Where a cable conduit reaches a hanging robot, its end fitting needs a firm wall in front of a 60 mm wide opening in the robot's neck. Measured from the middle of the seat there, the neck offers M4 threads 10 mm deep at ±36 mm across and at −37, 0 and +37 mm in height, and two 4 mm dowels at ±36 mm, 18 mm up, standing out 5 mm. The height between the sill below and the ceiling pad above is 91 mm. The fitting sits 16 mm above the middle and takes a 47 mm opening with four M4 threads on a 58 mm circle. The cables need at least 35 mm of depth behind the wall to turn. It carries the conduit's weight and an occasional tug, indoors. Make 600 a year.

A channel suits this: two legs on the neck's threads and a wall across them for the fitting. It is milled from 6061-T6 flat bar, first the outside and the channel, then the face with its holes.

The channel is 60 mm wide, like the opening behind it, and 41 mm deep, which gives the cables their room. At 90 mm high the bracket keeps 0.5 mm free above and below. The 6 mm front wall gives the fitting's M4 screws more than eight threads.

The legs are 12.5 mm wide. Beside the channel, the 4.5 mm screw holes at ±36 mm leave 3.75 mm of metal on the inner side. The 8 mm counterbores are 4.5 mm deep and end within the front wall, with 2.5 mm of metal left on the outer side. M4 × 50 screws run the full depth of the legs and reach 7.5 mm into the neck.

Dowel holes reamed 0.03 mm over size slide onto the neck's pins. A 12 mm hole sits below the main opening.

The model, in CadQuery:

```python
"""Bracket. z runs out from the neck's flat; y is up."""

import math
import cadquery as cq

EDGE = 0.5
WINDOW_W = 60
BRACKET_W, BRACKET_H, BRACKET_DEPTH, BRACKET_WALL = 85, 90, 47, 6
BRACKET_BORE, BRACKET_BORE_UP = 47, 16
BRACKET_HOLE, BRACKET_HOLE_DOWN = 12, 29
FITTING_M, FITTING_PCD = 4, 58
BRACKET_M, BRACKET_SCREW_X, BRACKET_SCREW_PITCH = 4, 36, 37
BRACKET_PIN_D = 4
BRACKET_PIN_DEPTH = 7
BRACKET_PIN_UP = 18
CLEARANCE = {2.5: 2.9, 3: 3.4, 4: 4.5, 5: 5.5, 6: 6.6, 8: 9, 10: 11}
COUNTERBORE = {4: (8, 4.5), 8: (15, 9), 10: (18, 10.5)}
REAM_STOCK, REAM_RUN_OUT = 0.2, 0.5
EASY = 0.03                         # reamed, for the sliding end
UP = (True, True, False)


def polar(r, angle):
    return r * math.cos(math.radians(angle)), r * math.sin(math.radians(angle))


def bolt_circle(pcd, count, start=0):
    return [polar(pcd / 2, start + k * 360 / count) for k in range(count)]


BRACKET_SCREWS = [(side * BRACKET_SCREW_X, row * BRACKET_SCREW_PITCH) for side in (-1, 1) for row in (-1, 0, 1)]
BRACKET_PINS = [(side * BRACKET_SCREW_X, BRACKET_PIN_UP) for side in (-1, 1)]
FITTING_HOLES = [(x, y + BRACKET_BORE_UP) for x, y in bolt_circle(FITTING_PCD, 4, 45)]


def reamed(body, points, d, depth, fit=0):
    """A blind dowel hole with its lead-in at each of the points."""
    return (
        body
        .pushPoints(points)
        .cskHole(d + fit, d + 2 * EDGE, 90, depth)
        .pushPoints(points)
        .hole(d - REAM_STOCK, depth + REAM_RUN_OUT)
    )


inside = BRACKET_DEPTH - BRACKET_WALL
bracket = (
    cq.Workplane("XY")
    .box(BRACKET_W, BRACKET_H, BRACKET_DEPTH, centered=UP)
    .faces(">Z").edges().chamfer(EDGE)
    .cut(cq.Workplane("XY").box(WINDOW_W, BRACKET_H, inside, centered=UP))
    .faces(">Z").workplane(origin=(0, 0, 0))
    .pushPoints([(0, BRACKET_BORE_UP)])
    .cskHole(BRACKET_BORE, BRACKET_BORE + 2 * EDGE, 90, BRACKET_WALL)
    .pushPoints([(0, -BRACKET_HOLE_DOWN)])
    .hole(BRACKET_HOLE, BRACKET_WALL)
    .pushPoints(FITTING_HOLES)
    .hole(FITTING_M, BRACKET_WALL)
    .pushPoints(BRACKET_SCREWS)
    .cboreHole(CLEARANCE[BRACKET_M], *COUNTERBORE[BRACKET_M], BRACKET_DEPTH)
)

# seen from below, with y still up
below = cq.Workplane(cq.Plane(origin=(0, 0, 0), xDir=(-1, 0, 0), normal=(0, 0, -1)))
bracket = reamed(bracket.copyWorkplane(below), BRACKET_PINS, BRACKET_PIN_D, BRACKET_PIN_DEPTH, EASY)

result = bracket
```
